The lower deck of a slab gripper floats: it hangs on four upright rods and can rise when a slab touches down early. Each rod slides in a housing on the fixed frame, and that housing is the part to design. Heights are from its top.

- The rod is 25 mm. It runs in two ball bushings, 35 mm outside and 40 mm long, sealed at both ends and pressed in.
- A cap on the rod rests on the housing's top. The deck then lies 163 mm below, and must rise 42 mm and stop solidly.
- The frame's end plate is 30 mm from the rod's axis. It has M5 screw holes 21 mm to each side, 10 and 66 mm down, and a 48 mm opening centred 38 mm down.
- Sideways load: 500 N, acting about 290 mm down
- Dusty hall; the bushings need regreasing
- 2,000 a year

Both ends of the float are stops, and this sets the height: 163 − 42 = 121 mm. The cap lands on the top and the deck on the underside, so no other stops are needed.

The rod's axis is 30 mm from the frame, which suits 60 mm square bar. 6061 is sawn to length, and the sawn block needs only a 35 mm bore and threads on one side. The M5 holes, 21 mm off the axis, end 12 mm deep and leave 8.6 mm of wall to the bore.

The bushings go in flush at each end, with centres 81 mm apart. The side load acts far below them, so this distance matters: two bushings pushed together, 40 mm apart, would bear about twice the force.

The 41 mm between them serve as a grease room. Bushings sealed at both ends would keep most of that grease out, though, so they must be ordered with a seal at the outer end only. An M8 nipple hole enters it 46 mm down, where the grease gun reaches it through the frame's opening.

CAD program (FreeCAD, mm):

```python
"""Guide block. Z = 0 lies 44 mm above its top; the rod's axis is at X = Y = 0, and the frame's end plate is on the +Y side."""

import FreeCAD as App
import Part
from FreeCAD import Vector

PITCH = {3: 0.5, 4: 0.7, 5: 0.8, 6: 1, 8: 1.25, 10: 1.5, 12: 1.75, 16: 2, 20: 2.5}
FRAME_Y = 600
FRAME_T = 12
FRAME_TOP = -44
FRAME_BOTTOM = -120
GUIDE_Y = 558
GUIDE_W = 60
GUIDE_DEEP = 60
GUIDE_BOTTOM = -165
GUIDE_BUSH_D = 35
GUIDE_BUSH_L = 40
FRAME_MID = (FRAME_TOP + FRAME_BOTTOM) / 2
MID = (0, 0)


def four(u, v, centre=MID):
    return [(centre[0] + a * u, centre[1] + b * v) for a, b in ((1, 1), (-1, 1), (-1, -1), (1, -1))]


class Screws:
    """Screws of one size whose heads bear at a level and face +Y; grip is what they pass before their thread."""

    def __init__(self, size, length, grip, level, spots):
        self.size, self.length, self.grip = size, length, grip
        self.places = [Vector(x, level, z) for x, z in spots]


def holes(places, d, top, depth):
    return [Part.makeCylinder(d / 2, depth, p + Vector(0, top, 0), Vector(0, -1, 0)) for p in places]


def tap(screws):
    """Threads two pitches past the screw's tip, and the tap drill three pitches further."""
    pitch, thread = PITCH[screws.size], screws.length - screws.grip
    return (holes(screws.places, screws.size, -screws.grip, thread + 2 * pitch)
            + holes(screws.places, screws.size - pitch, -screws.grip, thread + 5 * pitch))


def port(plug, depth):
    """A tapped hole whose drill goes on into the room behind it."""
    pitch = PITCH[plug.size]
    return (holes(plug.places, plug.size, 0, plug.length + 2 * pitch)
            + holes(plug.places, plug.size - pitch, 0, depth))


GUIDE_SCREWS = Screws(5, 20, FRAME_T, FRAME_Y - GUIDE_Y, four(21, 28, (0, FRAME_MID)))
GUIDE_NIPPLE = Screws(8, 8, 0, GUIDE_DEEP / 2, [(0, FRAME_TOP - GUIDE_BUSH_L - 6)])

height = FRAME_TOP - GUIDE_BOTTOM
part = Part.makeBox(GUIDE_W, GUIDE_DEEP, height, Vector(-GUIDE_W / 2, -GUIDE_DEEP / 2, GUIDE_BOTTOM))
part = part.cut(Part.makeCylinder(GUIDE_BUSH_D / 2, height, Vector(0, 0, GUIDE_BOTTOM)))
for tool in tap(GUIDE_SCREWS) + port(GUIDE_NIPPLE, 16):
    part = part.cut(tool)

result = part.removeSplitter()
Part.show(result)
```
